Chips and dust must be kept off the guide rail of a robot track by a removable cover for each end bay, on either side. The bay is 1,400 mm long. The beam's outer face has M6 threads 278 mm above the floor, at the bay's middle and 615 mm to each side. At the track's end a flange stands out from this face, up to 251 mm above the floor. The rail is 45 mm wide, with its middle 78 mm inward of that face. The carriage passes over it, its oil fittings reaching 443 mm above the floor, and a riser on the carriage passes 128 mm inward of the face. Nobody steps on the cover. With four to a track, 400 are needed a year.

The cover has to hang on the beam and reach inward over a moving carriage, so it is an angle with one fold. I use 2 mm DC01, laser-cut, folded and powder-coated.

Its top lies 450 mm above the floor, which leaves 5 mm between the sheet and the oil fittings. The lip is 120 mm wide: it covers the rail and ends 10 mm short of the riser. The web hangs down 198 mm, 26 mm past the screws, and ends 1 mm above the beam's flange.

A length of 1,399 mm leaves a 1 mm gap to the next cover. The three holes are 7 mm for M6, to take up errors over the length. The free edges are broken by 0.3 mm with a flap disc, since fitters lift the covers off by hand and a sheet this long is awkward to tumble.

CAD program (CadQuery, mm):

```python
"""End cover, with its web laid flat: x = 0 is the middle of the bay, y runs down from the cover's top (450 above the floor), and z runs inward from the web's outer face."""

import cadquery as cq

COVER_TOP = 450
COVER_DROP = 198
COVER_LIP = 120
COVER_PITCH = 1400
COVER_SCREW_Z = 278
END_COVER_SCREWS = (-615, 0, 615)
EDGE_BREAK = 0.3  # on the cut edges of plates and covers that are too large to tumble

t = 2
outer = 2.5 * t
length = COVER_PITCH - 1

# the folded sheet: web along y, lip along z
cover = (
    cq.Workplane("YZ", origin=(-length / 2, 0, 0))
    .moveTo(COVER_DROP, 0)
    .lineTo(COVER_DROP, t)
    .lineTo(outer, t)
    .tangentArcPoint((t, outer), relative=False)
    .lineTo(t, COVER_LIP)
    .lineTo(0, COVER_LIP)
    .lineTo(0, outer)
    .tangentArcPoint((outer, 0), relative=False)
    .close()
    .extrude(length)
)

# the rim: both ends, the web's free edge and the lip's free edge
cover = cover.faces("|X or >Y or >Z").edges().chamfer(EDGE_BREAK)

screw_holes = (
    cq.Workplane("XY")
    .pushPoints([(x, COVER_TOP - COVER_SCREW_Z) for x in END_COVER_SCREWS])
    .circle(7 / 2)
    .extrude(t)
)

result = cover.cut(screw_holes)
```
